- Lies under the screw heads that hold a thin-walled gear cup to its hub, and spreads their force over the cup's boss.
- Datum: joint axis and the boss's face.
- Boss: 32 mm outside, 16 mm bore, eight holes on a 24 mm circle.
- Screws: eight M5 cap screws, heads 8.5 mm across and 5 mm high, each pulling about 7 kN.
- An 8 mm sleeve runs through the middle.
- A nut turns with the motor 10 mm above the boss's face; the heads must stay well clear of it.
- Runs in gear grease, from which chips and burrs must be kept.
- 4,000 a year.

Neighbouring screws stand only 24 × sin 22.5° = 9.2 mm apart, so eight ordinary 10 mm washers would overlap. One ring with eight 5.5 mm holes does the job and is a single piece to fit.

It reaches from 15 to 33 mm in diameter, a quarter of a millimetre past the heads on both sides. Under a bare head 7 kN presses on 33 mm², or 210 MPa. Through the ring each screw has 52 mm² of boss, and the pressure drops to about 135 MPa.

At 1.5 mm thickness the heads end 6.5 mm above the boss, which leaves 3.5 mm to the turning nut.

The ring is flat, so it is laser cut from stainless 304 sheet, which needs no plating that could flake into the grease. Tumbling takes off the burrs.

CAD program (CadQuery, mm):

```python
"""Large cup washer."""

import cadquery as cq

CLEAR = {2.5: 2.9, 3: 3.4, 4: 4.5, 5: 5.5, 6: 6.6, 8: 9}
CAP_HEAD = {2.5: 4.5, 3: 5.5, 4: 7, 5: 8.5, 6: 10, 8: 13}  # ISO 4762
CUP_WASHER_T = 1.5

cup = (50.8, 21.3, 32, 24, 16)  # flexspline: pitch diameter, length below the teeth, boss, bolt circle, bore
bolts = 8  # in the flexspline, and in the output flange
cup_screw = (5, 12)  # thread, length

wide = CAP_HEAD[cup_screw[0]] + 0.5

result = (
    cq.Workplane("XY")
    .circle((cup[3] + wide) / 2)
    .circle((cup[3] - wide) / 2)
    .polarArray(cup[3] / 2, 0, 360, bolts)
    .circle(CLEAR[cup_screw[0]] / 2)
    .extrude(CUP_WASHER_T)
)
```
